Each of a survey drone's two fins is a sandwich, and this is its middle layer; 240 a year. Two face sheets, 0.3 mm thick, are glued on with 0.15 mm of glue each, and the fin then has to enter a 3.2 mm gap at the wing joint. With y aft and z up, a 12 mm pin passes at y 104, z −13 and a 4 mm dowel at y 185, z −20. A rib plate fills the gap up to y 87.7, and the wing's trailing edge is at y 252, z −26. A rotor of 216 mm radius turns at z 18 about an axis at y 465, 155 mm outboard of the fin, so its blades cross the fin's plane aft of y 314. A side gust loads the fin with about 10 N. It flies in drizzle.

The core only has to hold two thin faces apart and carry a little shear, so light closed-cell foam will do. At 2 mm thick it makes a 2.9 mm fin, which slides into the gap with 0.3 mm to spare.

The outline begins at y 88, behind the rib plate, and its foot follows the lower skin. From there it sweeps up and back to z 223, to put area far aft where it steadies best. The rear edge leans back from the trailing edge and passes over the rotor, about 25 mm clear of the blade tips at the nearest, which is some 15 mm outboard of the fin.

Holes of 12.2 and 4.2 mm fit the pin and the dowel; two points stop the fin from turning. A flat sheet with a free outline suits laser cutting, and the same piece serves both sides. The foam must not be PVC, a common core, which gives off hydrogen chloride under the laser.

The model, in OpenSCAD:

```openscad
// Fin core, drawn flat: the aircraft's y runs along X and its z along Y, from the same zero; the thickness lies along Z, half on either side of zero.

$fn = 96;

STATIONS = [[0, -268, 322, 20, -28, 81], [160, -260, 305, 18, -27, 74], [327, -232, 252, 13, -26, 60], [480, -194, 192, 7, -25, 47],
            [620, -152, 149, 1, -23, 35], [760, -110, 144, -5, -22, 29], [1000, -36, 194, -15, -27, 25], [1250, 41, 245, -25, -32, 22],
            [1380, 85, 272, -31, -35, 19], [1500, 147, 297, -37, -37, 15], [1600, 206, 303, -42, -41, 10]];
CAMBER = 0.015;
REFLEX = 0.85;  // of the chord; the mean line turns up again behind REFLEX
SKIN = 0.9;
BOND = 0.15;  // glue line
JOINT_X = 327;
RIB = 3;
ROOT_PLATE_X = JOINT_X - 0.1 - RIB;
PIN_SEAT = 12;
REAR_PIN = [104, -13];
FIN_DOWEL = [185, -20];
FIN_Y = 88;
FIN_CORE = 2;
FIN_FRONT = [[FIN_Y, 12], [140, 78], [197, 139], [252, 189], [310, 217], [352, 223], [373, 214], [372, 198]];
DOWN = -1;
eps = 0.01;

function gradient(m, j) = (STATIONS[m + 1][j] - STATIONS[m][j]) / (STATIONS[m + 1][0] - STATIONS[m][0]);

function rate(i, j) =
    i == 0 ? 0
    : i == len(STATIONS) - 1 ? gradient(i - 1, j)
    : (gradient(i - 1, j) + gradient(i, j)) / 2;

// Edges and thickness at x, on smooth curves through the stations.
function station(x) =
    let (k = max([for (i = [0 : len(STATIONS) - 2]) if (STATIONS[i][0] <= abs(x)) i]),
         a = STATIONS[k],
         b = STATIONS[k + 1],
         h = b[0] - a[0],
         t = (abs(x) - a[0]) / h)
    [for (j = [1 : 5])
        (1 + 2 * t) * pow(1 - t, 2) * a[j] + t * pow(1 - t, 2) * h * rate(k, j)
        + t * t * (3 - 2 * t) * b[j] + t * t * (t - 1) * h * rate(k + 1, j)];

// Half thickness of a NACA four-digit section of thickness 1, at s squared of the chord.
function airfoil(s) =
    5 * (0.2969 * s - 0.126 * pow(s, 2) - 0.3516 * pow(s, 4) + 0.2843 * pow(s, 6) - 0.1036 * pow(s, 8));

// The point of a skin's inner face at s squared of the chord.
function inner(x, s, side) =
    let (st = station(x),
         front = st[0], back = st[1], z_front = st[2], z_back = st[3], thick = st[4],
         chord = back - front - SKIN,
         u = s * s,
         mean = z_front + (z_back - z_front) * u + 8.5 * CAMBER * chord * u * (1 - u) * (REFLEX - u))
    [x, front + SKIN + chord * u, mean + side * (airfoil(s) * (thick - 2 * SKIN - BOND) + BOND / 2)];

function normal(x, s, side) =
    let (spanwise = inner(x + 0.5, s, side) - inner(x - 0.5, s, side),
         n = cross(spanwise, inner(x, s + 1e-4, side) - inner(x, s - 1e-4, side)))
    n / norm(n) * side;

function chord_root(x, y) =
    let (st = station(x), front = st[0], back = st[1])
    sqrt(min(max((y - front - SKIN) / (back - front - SKIN), 1e-6), 1));

// z of the face that lies depth outside a skin's inner face.
function height(x, y, side, depth = 0) =
    let (s = chord_root(x, y))
    inner(x, s, side)[2] + (depth == 0 ? 0 : depth / normal(x, s, side)[2]);

// Smooth cubic curve through p, with knots spaced by chord length.
function spline(p, steps = 32) =
    let (n = len(p) - 1,
         t = [for (i = [0 : n]) knot(p, i)],
         first = divided(p, t, 0, 1) + (t[0] - t[1]) * divided(p, t, 0, 2)
                 + (t[0] - t[1]) * (t[0] - t[2]) * divided(p, t, 0, 3),
         last = divided(p, t, n - 1, n) + (t[n] - t[n - 1]) * divided(p, t, n - 2, n)
                + (t[n] - t[n - 1]) * (t[n] - t[n - 2]) * divided(p, t, n - 3, n),
         v = tangents(p, t, first, last))
    [for (i = [0 : n - 1], k = [0 : steps - 1])
        let (h = t[i + 1] - t[i], w = k / steps)
        (1 + 2 * w) * pow(1 - w, 2) * p[i] + w * pow(1 - w, 2) * h * v[i]
        + w * w * (3 - 2 * w) * p[i + 1] + w * w * (w - 1) * h * v[i + 1],
     p[n]];

function knot(p, i) = i == 0 ? 0 : knot(p, i - 1) + norm(p[i] - p[i - 1]);

function divided(p, t, i, j) =
    i == j ? p[i] : (divided(p, t, i + 1, j) - divided(p, t, i, j - 1)) / (t[j] - t[i]);

// Tangents from point i on that keep the curvature continuous; tangent i is a - b * tangent i + 1.
function tangents(p, t, a, last, b = 0, i = 0) =
    i == len(p) - 1 ? [last]
    : let (rest = i == len(p) - 2 ? [last]
               : let (h = t[i + 1] - t[i],
                      g = t[i + 2] - t[i + 1],
                      den = 2 * (h + g) - g * b,
                      r = 3 * (g * divided(p, t, i, i + 1) + h * divided(p, t, i + 1, i + 2)))
                 tangents(p, t, (r - g * a) / den, last, h / den, i + 1))
      concat([a - b * rest[0]], rest);

// Arc from a through b to c.
function arc(a, b, c, steps = 96) =
    let (u = b - a,
         v = c - a,
         centre = a + [v[1] * (u * u) - u[1] * (v * v), u[0] * (v * v) - v[0] * (u * u)] / (2 * cross(u, v)),
         r = norm(a - centre),
         from = atan2(a[1] - centre[1], a[0] - centre[0]),
         to = atan2(c[1] - centre[1], c[0] - centre[0]))
    [for (i = [0 : steps])
        let (angle = from + (to - from) * i / steps)
        centre + r * [cos(angle), sin(angle)]];

DOWEL_D = 4;
thick = FIN_CORE;

back = station(JOINT_X)[1];
sole = [for (y = [back, (back + FIN_Y) / 2, FIN_Y]) [y, height(ROOT_PLATE_X, y, DOWN, SKIN)]];

module pin_hole(at, d) {
    translate([at[0], at[1], -thick / 2 - eps])
        cylinder(h = thick + 2 * eps, r = d / 2 + 0.1);
}

difference() {
    linear_extrude(height = thick, center = true)
        polygon(concat(spline(FIN_FRONT), arc(sole[0], sole[1], sole[2])));
    pin_hole(REAR_PIN, PIN_SEAT);
    pin_hole(FIN_DOWEL, DOWEL_D);
}
```
